The left wing of our drone ends in an open shell, and this part closes it and rounds it off. It also takes the first knock when someone carries the wing through a door.

At the joint the wing's chord is 194 mm. The section is a four-digit aerofoil, 12.5% thick with 2.5% camber, and the trailing edge is 2.6 mm thick. The leading edge sweeps back 7.9 degrees and the trailing edge 2.4. The skins are 1.15 mm thick at the nose and down to 0.9 behind it. Inside them, the spar webs end 13 mm short of the joint. An aileron, hinged at 78% of the chord and with its round nose reaching forward to 75%, ends 1.5 mm from the joint plane and must swing 20 degrees each way without touching. Air load on the tip is under 10 N. Bonding is allowed, and the part is never removed. 150 a year, outdoors in sun.

With under 10 N of air load, shape and mass matter here more than strength. The tip is a closed, curved hollow with a spigot, which a mould couldn't release in one piece. At 150 a year I sinter it in PA12, which also takes knocks well, then fill and paint it.

It adds 60 mm of span. Over that length the leading edge sweeps back 148 mm and the section thins, so there is no square corner at the front to catch on a door frame. At the back the trailing edge would meet the tip's 48 mm long end at 88 degrees, and that square corner would catch instead. So it is rounded in plan to a radius of 10 mm, which stays within solid material. The wall is about 1.2 mm near the joint. At the hollow's outer end it is about 3 mm at the leading edge, but still only about 1.3 mm toward the rear. The last 11 mm of span and the rear 14% of each section are solid.

The spigot reaches 11 mm into the wing, 2 mm short of the webs, and lies just inside the skins with room for glue. It stops at 70% of the chord, ahead of the aileron. Behind that, the tip has a plain flat face for the aileron to swing past. The spigot is hollow and opens into the tip, so the powder can be emptied.

The part in CadQuery (millimetres):

```python
"""Left wing tip, in the aircraft's axes: x forward, y to the left, z up. The joint plane is y = 1590 and the chord plane z = 37."""

import math
import cadquery as cq

WING_WALL = 1.15
LINING = WING_WALL + 0.1  # depth at which ribs and spigots lie under a wing's surface
BED = 1.4  # behind its nose a shallow wing skin is uneven inside, and what lies on it is bedded in thickened epoxy
THICK_NOSE = 0.08  # the share of the chord over which a skin keeps its full wall
WING_Z = 37  # chord plane
LEAD_X, LEAD_SWEEP = 198, 7.9  # leading edge on the centre line, degrees
TRAIL_X, TRAIL_SWEEP = -150, 2.4
TIP_Y = 1590
WING_FOIL = (0.125, 0.025)  # thickness and camber, of the chord
EDGE = 1.3  # half thickness of a trailing edge
TIP_ROWS = [(0, 0, 1), (16, 3, 0.97), (30, 12, 0.9), (42, 32, 0.78), (52, 66, 0.6), (58, 108, 0.42), (60, 140, 0.3)]  # out, leading edge set back, thickness kept
TIP_CORNER_R = 10  # rounds the rear corner in plan, so that it doesn't catch on a door frame


def cos(degrees):
    return math.cos(math.radians(degrees))


def tan(degrees):
    return math.tan(math.radians(degrees))


def closed(top, under):
    """A wire along two smooth curves that share their first point, with a straight edge between their last points."""
    top, under = [cq.Vector(*p) for p in top], [cq.Vector(*p) for p in under[::-1]]
    return cq.Wire.assembleEdges(
        [
            cq.Edge.makeSpline(top, parameters=list(range(len(top)))),
            cq.Edge.makeLine(top[-1], under[0]),
            cq.Edge.makeSpline(under, parameters=list(range(len(under)))),
        ]
    )


def foil_z(foil, chord, u, side):
    """Height of a four-digit aerofoil at the fraction u of its chord; side 1 is the top, -1 the underside."""
    half = 5 * foil[0] * (0.2969 * u**0.5 - 0.126 * u - 0.3516 * u**2 + 0.2843 * u**3 - 0.1036 * u**4)
    camber = foil[1] * ((0.8 * u - u * u) / 0.16 if u < 0.4 else (0.2 + 0.8 * u - u * u) / 0.36)
    return chord * (camber + side * half) + side * EDGE * u * u


def foil_curve(foil, lead, chord, side, wall=0.0, end=1.0, aft=None):
    """(x, z) from the leading edge to the fraction end, a wall's thickness inside the skin; aft is that depth behind the nose, if it differs."""
    skin = lambda u: complex(lead - u * chord, foil_z(foil, chord, u, side))
    depth = lambda u: wall + ((aft or wall) - wall) * min(max((u - THICK_NOSE) / 0.05, 0), 1)
    points = [(lead - depth(0), 0)]
    for k in range(1, 17):
        u = min(end, 1 - wall / chord) * (1 - cos(k * 90 / 16))
        way = skin(u + 1e-5) - skin(u - 1e-5)
        p = skin(u) + 1j * side * depth(u) * way / abs(way) if k < 16 else skin(u) - 1j * side * depth(u)
        points.append((p.real, p.imag))
    return points


def wing_chord(y):
    """Leading edge and chord at y."""
    lead = LEAD_X - y * tan(LEAD_SWEEP)
    return lead, lead - (TRAIL_X - y * tan(TRAIL_SWEEP))


def wing_curve(y, side, wall, end):
    aft = BED if wall == LINING else None
    return [(x, y, WING_Z + z) for x, z in foil_curve(WING_FOIL, *wing_chord(y), side, wall, end, aft)]


def wing(stations, wall, end):
    """The room in the wing between stations along the span."""
    return cq.Solid.makeLoft([closed(wing_curve(y, 1, wall, end), wing_curve(y, -1, wall, end)) for y in stations], True)


def tip_body(rows, wall=0.0):
    wires = []
    for out, back, kept in rows:
        lead, chord = wing_chord(TIP_Y + out)
        foil = tuple(v * min(kept * chord / (chord - back), 1) for v in WING_FOIL)
        top, under = ([(x, TIP_Y + out, WING_Z + z) for x, z in foil_curve(foil, lead - back, chord - back, s, wall, 0.86 if wall else 1)] for s in (1, -1))
        wires.append(closed(top, under))
    return cq.Solid.makeLoft(wires)


def tip_corner():
    """What the rounding takes off the corner between the trailing edge and the tip's end."""
    r, inset = TIP_CORNER_R, TIP_CORNER_R - 0.05  # the arc runs out just past both faces, so that it crosses them cleanly
    y = TIP_Y + TIP_ROWS[-1][0] - inset
    lead, chord = wing_chord(y)
    x = lead - chord + inset
    return (
        cq.Workplane("XY")
        .moveTo(x - r, y)
        .threePointArc((x - r * cos(45), y + r * cos(45)), (x, y + r))
        .lineTo(x - 2 * r, y + 2 * r)
        .close()
        .extrude(99)
    )


def make_left_wing_tip():
    spigot, wall = TIP_Y - 11, 1.2
    return (
        cq.Workplane(obj=tip_body(TIP_ROWS))
        .cut(tip_corner())
        .cut(cq.Workplane(obj=tip_body([(1.5, 0, 1), (16, 4, 0.96), (30, 14, 0.88), (41, 34, 0.76), (49, 66, 0.6)], wall)))
        .union(cq.Workplane(obj=wing([spigot, TIP_Y + 1], LINING, 0.7)))
        .cut(cq.Workplane(obj=wing([spigot - 1, TIP_Y + 3], LINING + wall, 0.64)))
    )


result = make_left_wing_tip()
```
